Please draw the bottom of a control cabinet that is screwed to the deck of a travelling portal. There are two cabinets a portal, so 24 a year.

The cabinet's walls are one folded 3 mm sheet, 600 mm wide and 420 mm deep, with an outside corner radius of 6 mm; they stand on this part. In the deck are four M8 threads on a rectangle of 500 × 370 mm, and at its centre a hole of 130 mm. All cables, a bundle about 100 mm across, come up through it and must be sealed against dust with a bought grommet.

The heavier cabinet weighs about 130 kg complete, with its centre 0.6 m up. In a buffer stop it is pushed along its 420 mm depth at 7 m/s².

What counts here is the tug on the screws. The buffer stop gives 130 × 7 × 0.6 = 546 N·m. Over the 370 mm between the screw rows that is 1.48 kN, of which the cabinet's own weight takes 0.64 kN. About 0.42 kN is left for each of two screws, which 3 mm sheet can hold, as the screws stand only 25 mm from the walls.

So the floor is a flat 3 mm DC01 sheet, the same as the walls, which welds without burning through. It is 600 × 420 mm with 6 mm corners, to follow the bent walls.

The four screw holes are 9 mm. The central hole is 120 mm, a grommet size. It is smaller than the deck's hole, so the grommet's lip has room below and the cables never touch the deck's edge. Everything is laser-cut, with no bends, and powder-coated with the cabinet.

The model, in CadQuery:

```python
"""Cabinet floor."""

import cadquery as cq

CLEAR = {3: 3.4, 4: 4.5, 5: 5.5, 6: 6.6, 8: 9, 10: 11, 12: 13.5, 16: 17.5, 20: 22}  # ISO 273 medium
SHEET, BEND_R = 3, 3  # all enclosures and guards

w, d = 600, 420
bolts = (500, 370)
way = 120

result = (
    cq.Workplane("XY")
    .box(w, d, SHEET, centered=(True, True, False))
    .edges("|Z")
    .fillet(BEND_R + SHEET)
    .faces(">Z")
    .workplane(origin=(0, 0, SHEET))
    .rarray(*bolts, 2, 2)
    .hole(CLEAR[8])
    .faces(">Z")
    .workplane(origin=(0, 0, SHEET))
    .hole(way)
)
```
